A hand-held control case of 1.5 mm sheet steel is open at the back, and this part closes it against dust and knocks, yet comes off for work on the valves inside. The opening measures 132 mm wide by 142 mm high between the walls; each upright wall has two 3.2 mm holes, 45 mm above and below mid-height and 8 mm in from the rim. Nothing may stand out behind the rim, where the operator's sleeve could catch, and a valve on one side wall begins 19 mm in. Sixty are made a year.

To lie flush with the rim and still be held from the sides, the lid is a shallow tray that drops into the case. It is 131.6 × 141.6 mm outside, 0.2 mm clear of each wall.

I cut it from 1.5 mm DC01 by laser and fold up all four sides, which stiffens the flat back without a frame. Sixty a year would not pay for a pressing tool. The corners stay open by a narrow slit, so nothing has to be welded. At the bends, though, each slit widens to a notch 3 mm square that goes right through the back, and left open these four notches would let dust in. So once the lid is painted, each corner is filled with seam sealer from the inside, over the notch's full height of 6 mm, and wiped flush outside. The sealer cures before the lid is fitted, or it would stick the lid to the case.

The sides are 14 mm deep. That leaves almost 5 mm of sheet beyond the screw holes and stops 5 mm short of the valve. The four holes are 2.2 mm, the pilot for 2.9 mm tapping screws that come in through the case's walls, so no loose nuts can fall among the valves.

CAD program (CadQuery, mm):

```python
"""Pendant lid."""

import cadquery as cq

SHEET = 1.5
BEND_R = 1.5
CORNER_GAP = 0.2
PENDANT_W = 135
PENDANT_H = 145
LID_D = 12


def folded(plane, across, along, depth):
    """A sheet with two opposite sides folded up, its profile drawn on the plane."""
    outside = BEND_R + SHEET
    return (
        cq.Workplane(plane)
        .moveTo(-across / 2, depth)
        .vLineTo(outside)
        .tangentArcPoint((outside, -outside))
        .hLineTo(across / 2 - outside)
        .tangentArcPoint((outside, outside))
        .vLineTo(depth)
        .hLine(-SHEET)
        .vLineTo(outside)
        .tangentArcPoint((-BEND_R, -BEND_R))
        .hLineTo(outside - across / 2)
        .tangentArcPoint((-BEND_R, BEND_R))
        .vLineTo(depth)
        .close()
        .extrude(along / 2 - outside, both=True)
        # above the bends the sides reach on into the corners
        .pushPoints([(side * (across - SHEET) / 2, outside + depth / 2) for side in (-1, 1)])
        .rect(SHEET, depth - 2 * outside)
        .extrude(along / 2 - SHEET - CORNER_GAP, both=True)
    )


def tray(width, height, depth):
    """A sheet with its four sides folded up; it lies on z = 0."""
    return folded("XZ", width, height, depth).union(folded("YZ", height, width, depth))


LID_W, LID_H = PENDANT_W - 2 * SHEET - 0.4, PENDANT_H - 2 * SHEET - 0.4
LID_SCREW_Y, LID_SCREW_IN = 45, 8

screw_holes = (
    cq.Workplane("YZ")
    .pushPoints([(side * LID_SCREW_Y, LID_SCREW_IN) for side in (-1, 1)])
    .circle(2.2 / 2)
    .extrude(LID_W, both=True)
)

# the notches at its corners are filled with seam sealer after painting
result = tray(LID_W, LID_H, LID_D + 2).cut(screw_holes)
```
